- Laboratory staff screw a hand pump onto reagent bottles by this part. It draws the pump's foot down on the bottle's rim and turns freely round it. Heights are from that rim.
- Bottle: GL45 neck, thread pitch 4 mm. The skirt may reach 20 mm below the rim.
- Pump foot: a 42 mm flange whose top lies 2.5 mm up, with a 38.6 mm hub above it. Everything higher on the foot is narrower, and this part goes on from above.
- A fixed drum begins 5.5 mm up and must not be rubbed.
- Tightened by hand, often in wet gloves, with about 1.5 N m.
- Worst load: 20 N sideways, 295 mm above the rim.
- Meets drips of acid and solvent, and steam at 121 °C for 20 minutes.
- 20,000 a year.

This is a screw cap with a hole in its top, injection moulded in an autoclavable PP.

- The 45.3 × 4 mm thread runs up past the rim, and the skirt ends 19 mm below it.
- The top lip has a 38.9 mm hole, 0.15 mm a side clear of the hub. It overlaps the 42 mm flange by 1.55 mm all round.
- The side load tips the foot with 20 × 295 = 5,900 N mm. Across the flange that is about 5,900 / 42 = 140 N on one side of the lip, which is 2.4 mm thick.
- The top ends 5 mm above the rim, which leaves 0.5 mm under the drum.
- Fourteen rounded ribs stand out 1.2 mm, to 56 mm across. At their crests 1.5 N m needs 1,500 / 28 = 54 N, which a wet glove could hardly hold on a smooth ring. The same ribs stop the piece turning while the mould's threaded core unscrews.

CAD program (CadQuery, mm):

```python
"""Collar. Its lip draws the pump foot's flange down on the bottle's rim.

Origin at the skirt's lower end, RIM_Z below that rim.
"""

import cadquery as cq

PLAY = 0.15  # a side, between mouldings
RIM_Z = 19
GL45_D = 45.3
COLLAR_R, COLLAR_H = 26.8, 24
COLLAR_RIBS, RIB_R, RIB_OUT, RIB_H = 14, 3.2, 1.2, 16
RIM_T = 2.5
HUB_R = 19.3


def spin(*points, angle=360):
    """Revolves an (r, z) profile about the upright axis; a third figure rounds that corner."""
    corners = [p[:2] for p in points]
    profile = cq.Sketch().polygon(corners + corners[:1])
    for r, z, radius in (p for p in points if len(p) == 3):
        profile = profile.reset().vertices(cq.selectors.NearestToPointSelector((r, z, 0))).fillet(radius)
    return cq.Workplane("XZ").placeSketch(profile.reset()).revolve(angle, (0, 0, 0), (0, 1, 0))


def collar_rib():
    """Half a round rib, its flat on the YZ plane and its back towards +x."""
    rib = spin((0, 0), (RIB_R, 0), (RIB_R - 0.25, RIB_H + RIB_R, RIB_R - 0.4), (0, RIB_H + RIB_R), angle=180)
    return rib.rotate((0, 0, 0), (0, 0, 1), -90)


lip, r = RIM_Z + RIM_T + 0.1, GL45_D / 2
collar = spin((r + 0.6, 0), (COLLAR_R, 0), (COLLAR_R - 0.3, COLLAR_H, 0.8), (HUB_R + PLAY, COLLAR_H), (HUB_R + PLAY, lip),
              (r - 0.3, lip, 1), (r, RIM_Z + 1), (r, 0.8))

rib = collar_rib().val()
ribs = (
    cq.Workplane("XY")
    .polarArray(COLLAR_R + RIB_OUT - RIB_R, 0, 360, COLLAR_RIBS)
    .eachpoint(lambda loc: rib.moved(loc))
)

result = collar.union(ribs)
```
